A conveyor on a small boat has two parallel rails, with the belt's upper and lower runs passing between them. This part ties the rails together and carries the strips on which the upper run slides.

- Rails: inner faces 380 mm apart. Each offers one M5 screw per spacer, which reaches 7 mm past the inner face.
- Strips: three, 15 mm wide, standing on this part 105 and 35 mm to port and 105 mm to starboard of the centre. They are fixed from below with 4.2 mm screws, 32 long, that need about 13 mm in the strip.
- The strips' sliding face lies 37.5 mm above the screws' axis in the rails; strips are 28 mm high.
- Load: belt and wet litter in chop, 280 N, may all rest on one spacer.
- Always wet with salt water. Sixty a year.

The heights settle the section: 37.5 less 28 leaves 9.5 mm above the axis, which is half of a standard 19.05 mm square bar. So 6061-T6 bar is sawn to 380 and only drilled and tapped. The same bar leaves the strips' screws 13 mm of bite.

With the whole 280 N at mid-span, the moment is 280 × 380 / 4 = 26.6 N m. Even a section weakened by a 4.5 mm hole sees only 26,600 / 880 mm³ = 30 MPa.

Each end has one M5 thread, 13 deep, so the screw's 7 mm never bottoms and the bar's end pulls up square against the rail. One screw would let a single bar turn, but the strips cross all three bars and lock them. The length sets the rails' distance directly, so the saw cut is the dimension to watch.

CAD program (OpenSCAD, mm):

```openscad
// Rail spacer.

$fn = 96;

PORT = -1;
STARBOARD = 1;
SIDES = [PORT, STARBOARD];
CLEAR_M4 = 4.5;  // ISO 273, medium
PITCH_M5 = 0.8;
RAIL_IN = 190;
SPACER = 19.05;
STRIP_Y = [-105, -35, 105];
eps = 0.01;

// Hole down the -Z of its place.
module drill(d, depth)
    translate([0, 0, -depth])
        cylinder(d = d, h = depth + eps);

// Tapped hole down -Z, with the tap drill's 118 degree point below it.
module tap_blind(size, pitch, depth) {
    r = (size - pitch) / 2;
    drill_depth = depth + 2.5 * pitch;
    rotate_extrude()
        polygon([
            [0, eps],
            [0, -drill_depth - r / tan(59)],
            [r, -drill_depth],
            [r, -depth],
            [size / 2, -depth],
            [size / 2, eps]
        ]);
}

difference() {
    cube([SPACER, 2 * RAIL_IN, SPACER], center = true);

    for (side = SIDES)
        translate([0, side * RAIL_IN, 0])
            rotate([-90 * side, 0, 0])
                tap_blind(5, PITCH_M5, 13);

    for (y = STRIP_Y)
        translate([0, y, SPACER / 2])
            drill(CLEAR_M4, SPACER + eps);
}
```
